A 510 mm scrubbing brush turns at 180 rpm under a round steel deck plate and throws water outward. Design the wall that hangs from the plate and keeps the spray in. One per machine, 300 a year.

Take the brush's axis and the plate's underside as datum. The plate is 4 mm thick and 265 mm in radius. The brush's body is 245 mm in radius and lies 15 to 35 mm down; its bristles spread from there to 255 mm at the floor. The floor is 70 mm down with a new brush and 55 mm with a worn one, and the wall must never touch it.

Porters reach under here to change the brush. The wall gets wet daily, and brushes against door sills now and then.

The wall is a plain ring, so I cut a strip of 2 mm S235 by laser, roll it, weld the seam and weld it under the plate. Steel joins the steel plate directly and bends rather than cracks when it meets a sill. The welded deck is powder coated afterwards, against the daily wetting.

The inside radius is 260 mm, 15 mm clear of the brush's body and 5 mm outside the spread bristle tips. The outside is 262 mm, which leaves 3 mm of plate beyond it as a ledge for the weld.

It hangs 42 mm down, so it covers the brush's body and the roots of the bristles. That leaves 28 mm to the floor with a new brush and 13 mm with a worn one.

The cut edges are broken by 0.3 mm for the hands that change the brush.

CAD program (build123d, mm):

```python
"""Deck shroud."""

import math
from collections import defaultdict
from build123d import *

ADD = Mode.ADD
CUT = Mode.SUBTRACT
VIEWS = {"x": (Plane.YZ, 1), "y": (Plane.XZ, -1), "z": (Plane.XY, 1)}


def sin(a):
    return math.sin(math.radians(a))


def cos(a):
    return math.cos(math.radians(a))


def tan(a):
    return math.tan(math.radians(a))


EDGE_BREAK = 0.3  # on cut edges that a hand meets
DECK_R = 265


def corners(points):
    """Each corner, anticlockwise: its place, the ways in and out, and its radius."""
    if sum(a[0] * b[1] - a[1] * b[0] for a, b in zip(points, [*points[1:], points[0]])) < 0:
        points = points[::-1]
    at = [Vector(*p[:2]) for p in points]
    return [(p, (p - at[k - 1]).normalized(), (at[(k + 1) % len(at)] - p).normalized(), (*points[k], 0)[2]) for k, p in enumerate(at)]


def sketch(points):
    """The face inside an outline."""
    if isinstance(points, Face):
        return points
    arcs = []
    for p, a, b, r in corners(points):
        half = a.get_angle(b) / 2
        arcs.append((p - a * r * tan(half), p + (b - a).normalized() * r * (1 / cos(half) - 1), p + b * r * tan(half)) if r else (p,))
    edges = []
    for arc, following in zip(arcs, [*arcs[1:], arcs[0]]):
        if len(arc) == 3:
            edges.append(Edge.make_three_point_arc(*arc))
        if (following[0] - arc[-1]).length > 1e-5:
            edges.append(Edge.make_line(arc[-1], following[0]))
    return Face(Wire(edges))


def disc(d, at=(0, 0)):
    return Face(Wire.make_circle(d / 2, Plane(origin=at)))


def sector(r0, r1, a0, a1):
    """Part of a ring about the origin, between two angles."""
    inner, outer = ([(r * cos(a), r * sin(a)) for a in (a0, (a0 + a1) / 2, a1)] for r in (r0, r1))
    return Face(Wire([Edge.make_line(inner[0], outer[0]), Edge.make_three_point_arc(*outer), Edge.make_line(outer[2], inner[2]), Edge.make_three_point_arc(*inner[::-1])]))


def pads(view, shapes, a, b, mode=ADD):
    """Extrudes outlines from a to b along an axis ("x", "y", "z") or a plane's normal."""
    plane, sign = VIEWS[view] if isinstance(view, str) else (view, 1)
    faces = [plane.offset(sign * a) * sketch(shape) for shape in shapes]
    return extrude(faces, amount=abs(b - a), dir=plane.z_dir * math.copysign(1, sign * (b - a)), mode=mode)


def pad(view, shape, a, b, mode=ADD):
    return pads(view, [shape], a, b, mode)


def bores(d, seats, a, b):
    """Holes along the z axes of several locations."""
    extrude([at * Pos(0, 0, a) * disc(d) for at in seats], amount=b - a, mode=CUT)


def creases(part, angle=3):
    """The edges at which two faces meet at more than that angle, each with its faces."""
    sides = defaultdict(list)
    for face in part.faces():
        for edge in face.edges():
            sides[edge].append(face)
    return {e: f for e, f in sides.items() if len(f) == 2 and f[0].normal_at(e @ 0.5).get_angle(f[1].normal_at(e @ 0.5)) > angle}


def break_edges(part, t, drilled=()):
    """Chamfers the cut edges on both faces of sheet that is t thick, except at drilled or tapped holes of the named sizes."""
    broad = lambda face: 2 * face.area / sum(e.length for e in face.edges()) > 1.5 * t
    mouth = lambda e: e.is_closed and round(e.length / math.pi, 1) in drilled
    chamfer([e for e, faces in creases(part, 45).items() if any(map(broad, faces)) and not mouth(e)], EDGE_BREAK)


def seat(at, way, x=None):
    """A location at a point, with its z along way."""
    return Plane(origin=at, x_dir=x, z_dir=way).location


def radial(r, angle, z):
    return seat((r * cos(angle), r * sin(angle), z), (cos(angle), sin(angle), 0))


def band(r, t, arc, zs, hole, angles, hole_z):
    """A strip rolled to the inside radius r, with a row of holes."""
    with BuildPart() as strip:
        pad("z", sector(r, r + t, *arc), *zs)
        bores(hole, [radial(r, a, hole_z) for a in angles], -1, t + 1)
    return strip.part


def brushed_band(r, t, *sizes, drilled=()):
    """A band that lies open to the hand."""
    with BuildPart() as strip:
        add(band(r, t, *sizes))
        break_edges(strip.part, t, drilled)
    return strip.part


result = brushed_band(DECK_R - 5, 2, (0.1, 359.9), (-42, 0), 0, [], 0)
```
